- Fixed half of an outrunner motor that lifts a drone. Datum: its foot on the rotor axis, z up, mm.
- Mount below: M3 screws from underneath at x = −24, 0, 24 and y = ±25.5; air notches 12 mm wide at x = ±12, from y = ±20 outward.
- Two 12 × 24 × 6 bearings, at z = 6 to 12 and 38 to 44. The lower takes 137 N upward. A 1 mm wave washer lies under the upper outer ring.
- Stator: 28.05 mm bore, stack from z = 19.5 to 39.5, bonded. Its coils reach down to z = 16, between radii 26.5 and 38.5. Torque is up to 5 N m.
- Spinning magnet ring: 89 mm across, lower edge at z = 18. The rotor's underside is at z = 46.
- Three 3.5 mm leads enter side by side from −x at z = 10.
- Speed controller's case, on the mount at −x: its 3 mm thick tab ends at x = −44.5.
- Dust and spray drift; 2,000 a year.

Both bearings and the stator must share one axis, so the part is turned from 6061-T6 bar, and only the well and openings are milled.

A 28 mm boss carries the stator, which rests on a 31 mm step at z = 19.5. The 5 N m makes 357 N at the boss's surface, about 0.2 MPa on the bond. The lower bearing seat is 0.02 mm tight and has its shoulder above, where the thrust pushes. The upper seat is 0.02 mm loose, so its ring can follow the wave washer.

The floor is 5 mm thick to give the M3 screws thread. The foot is bevelled to 82 mm to clear the controller's tab. A 1.5 mm wall, 90 mm across, shields the coil ends and stops 0.5 mm below the magnet ring. Four slots meet the air notches, a 14 mm wide notch admits the leads, and four 16 mm holes save weight. The bearing seats are masked for anodising.

CAD program (build123d, mm):

```python
"""Motor base."""

import math
from build123d import *

MOTOR_SCREWS = [(x, y) for x in (-24, 0, 24) for y in (-25.5, 25.5)]
INLETS, INLET_W, INLET_L = [(x, y) for x in (-12, 12) for y in (-26, 26)], 12, 6  # cooling air: notches in the mount, slots in the motor's base
PHASE_W = 14
BASE_D, BASE_FOOT, BASE_H, BASE_FLOOR, BASE_WALL = 90, 82, 17.5, 5, 1.5
BOSS_D, BOSS_STEP, BOSS_H = 28, 31, 44
BEARING_D = 24
BEARING_W = 6
BEARING_Z = (6, 38)
BASE_WINDOWS, BASE_WINDOW_D = [(x, y) for x in (-28, 28) for y in (-10, 10)], 16  # these only save weight
BEARING_SPRING = 1  # room for a wave washer under the upper outer ring, which slides in its seat
STACK_Z = 19.5
LOW = (Align.CENTER, Align.CENTER, Align.MIN)


def outline(points, plane=Plane.XY):
    return plane * Face(Wire.make_polygon(points))


def spun(profile):
    """Revolves (radius, z) points about z."""
    return Solid.revolve(outline(profile, Plane.XZ), 360, Axis.Z)


def bore(place, d, depth, point=False):
    """A hole from a place down its -z, with the drill's point if it is blind."""
    return place * spun([(0, 0), (d / 2, 0), (d / 2, -depth), (0, -depth - 0.3 * d * point)])


def inlets(length):
    """Slots that run outward from the places of the air inlets."""
    with BuildSketch() as slots:
        with Locations([(x, y + math.copysign(length / 2, y)) for x, y in INLETS]):
            SlotCenterToCenter(length, INLET_W, rotation=90)
    return slots.sketch


BEARING_SEATS = (BEARING_D - 0.02, BEARING_D + 0.02)  # for two 6901: the lower is N7 and takes the thrust, which holds its ring on the shoulder if the seat slackens at 80 C; the upper is G7
BEARING_SHOULDERS = (BEARING_Z[0] + BEARING_W, BEARING_Z[1] - BEARING_SPRING)
BEARING_STOP = BEARING_D / 2 - 1.2  # the shoulders touch the outer rings only

r, (seat, slide), (low, high) = BASE_D / 2, (d / 2 for d in BEARING_SEATS), BEARING_SHOULDERS
with BuildPart() as base:
    add(spun([(seat + 0.4, 0), (BASE_FOOT / 2, 0), (r, r - BASE_FOOT / 2), (r, BASE_H), (r - BASE_WALL, BASE_H), (r - BASE_WALL, BASE_FLOOR), (BOSS_STEP / 2, BASE_FLOOR),
              (BOSS_STEP / 2, STACK_Z), (BOSS_D / 2, STACK_Z), (BOSS_D / 2, BOSS_H - 0.5), (BOSS_D / 2 - 0.5, BOSS_H), (slide + 0.4, BOSS_H), (slide, BOSS_H - 0.4),
              (slide, high), (BEARING_STOP, high), (BEARING_STOP, low), (seat, low), (seat, 0.4)]))
    extrude(inlets(INLET_L), BASE_FLOOR, mode=Mode.SUBTRACT)
    add([bore(Pos(x, y, BASE_FLOOR), BASE_WINDOW_D, BASE_FLOOR) for x, y in BASE_WINDOWS], mode=Mode.SUBTRACT)
    add([bore(Pos(x, y, BASE_FLOOR), 3, BASE_FLOOR) for x, y in MOTOR_SCREWS], mode=Mode.SUBTRACT)  # M3
    with Locations((-r, 0, BASE_FLOOR + 1)):
        Box(10, PHASE_W, BASE_H, align=LOW, mode=Mode.SUBTRACT)  # the phase leads come in here

result = base.part
```
